This is the fixed guide of a foot-operated floor lock. It hangs under a steel mounting plate, to which it is joined for good, and a leg slides in it. Heights are measured down from the plate's underside.

1. The leg is a round steel tube of 25.4 mm, its top forked 13 mm deep to pass the sleeve. Its top is at 48 mm when set and at 28 mm when raised. It should shake little.
2. Above the leg sit a coil spring of 24.5 mm and its seat of 25 mm.
3. A sleeve of 12 mm crosses the guide from left to right. The guide stops it with its centre at 34 mm and lets it rise 6.5 mm.
4. A link straddles the guide, with 32.8 mm between its faces. Its bridge lands on the guide's rear, 16 mm behind the axis, at 48 to 69 mm.
5. Spacers on the leg rise to 79 mm.
6. Loads: 360 N sideways at floor level, 140 mm down, or 68 N m fore and aft.
7. Indoors, mopped floors; 20,000 a year.

The link and its bridge settle the outside at 32 mm, and the leg settles the bore. A 3.1 mm wall gives a 25.8 mm bore, 0.4 mm over the leg. I use drawn S235 tube, because a weld seam would spoil that fit. It is sawn, slotted in a fixture, welded to the plate and zinc plated.

The length is 76 mm. That guides the set leg over 28 mm and still ends 3 mm above the spacers.

Two opposite slots, 13 mm wide and 22.5 mm high, carry the sleeve. Their round lower ends stop it at 34 mm. At the top of its travel it has 4 mm of slot left, so the slot never ends the stroke.

The slots are the weak section. The side load gives 360 N x 116 mm / 918 mm³ = 45 MPa there. Fore and aft the slots lie near the neutral axis, and 68 N m gives about 38 MPa.

The part in CadQuery (millimetres):

```python
"""Outer tube, built upward from its lower end at z = 0; the plate's underside is at z = 76.

HEIGHT, UPPER_Z, TUBE_TOP, TUBE_Z and SLOT_Z are heights above the floor.
"""

import cadquery as cq

HEIGHT = 146
PLATE_T = 6
UPPER_Z = 106
TUBE_D, TUBE_L = 32, 76
TUBE_WALL = 3.1  # drawn tube with no seam in its bore, 0.4 over the leg
SLOT_W, SLOT_RISE = 13, 9.5
SLEEVE_D = 12
TUBE_TOP = HEIGHT - PLATE_T
TUBE_Z = TUBE_TOP - TUBE_L
SLOT_Z = UPPER_Z + (SLOT_W - SLEEVE_D) / 2  # centre of the slot's lower end


def tube(d, wall, length):
    return cq.Workplane("XY").circle(d / 2).circle(d / 2 - wall).extrude(length)


slot = (
    cq.Workplane("XZ")
    .center(0, SLOT_Z - TUBE_Z + SLOT_RISE / 2)
    .slot2D(SLOT_RISE + SLOT_W, SLOT_W, 90)
    .extrude(TUBE_D, both=True)
)

result = tube(TUBE_D, TUBE_WALL, TUBE_L).cut(slot)
```
